At full stroke a lift cylinder's two guide rings come close together, and any bending of the mast then loads them hard. Please design the spacer that ends the stroke early enough.

It rides on the 40 mm plunger inside a 45 mm bore. It stands on the plunger's collar and meets the flat lower face of the gland. Three oil passages, 10 mm holes centred on the bore's wall, notch the collar's rim. The collar's ring is centred 12.6 mm below the collar's top; the gland's ring is centred 13.4 mm above the gland's face. We want the ring centres at least 300 mm apart at the stop.

If the pump runs on against the stop, the spacer takes 22.6 kN. It works in hydraulic oil. Quantity: 600 a year.

The rings' own offsets give 26 mm, so a length of 280 mm brings the centres to 306 mm. Without the spacer they would be 26 mm apart, and the same bending moment would press them nearly twelve times as hard.

Only 2.5 mm is free between plunger and bore. A tube of 44 mm outside and 41 mm inside takes 1.5 mm of it and leaves 0.5 mm on either side, so it touches neither sliding surface when centred.

Its section is 200 mm², so 22.6 kN gives 113 MPa, about a third of the yield of S355. On the collar the oil passages leave 158 mm² of seat, which takes 143 MPa, or 40% of the yield. Tube of 44 x 1.5 is not a usual stock size, so the spacer is turned from 45 x 2 precision steel tube: the outside is skimmed to 44 mm, and both ends are faced square and deburred, so that the load spreads evenly and no burr gets into the oil. It needs no fixing: the collar carries it up, and the gland stops it. In oil it needs no coating.

CAD program (CadQuery, mm):

```python
"""Stop tube."""

import cadquery as cq

STOP_TUBE_D = 44
STOP_TUBE_T = 1.5
STOP_TUBE_L = 280

result = (
    cq.Workplane("XY")
    .circle(STOP_TUBE_D / 2)
    .circle(STOP_TUBE_D / 2 - STOP_TUBE_T)
    .extrude(STOP_TUBE_L)
)
```
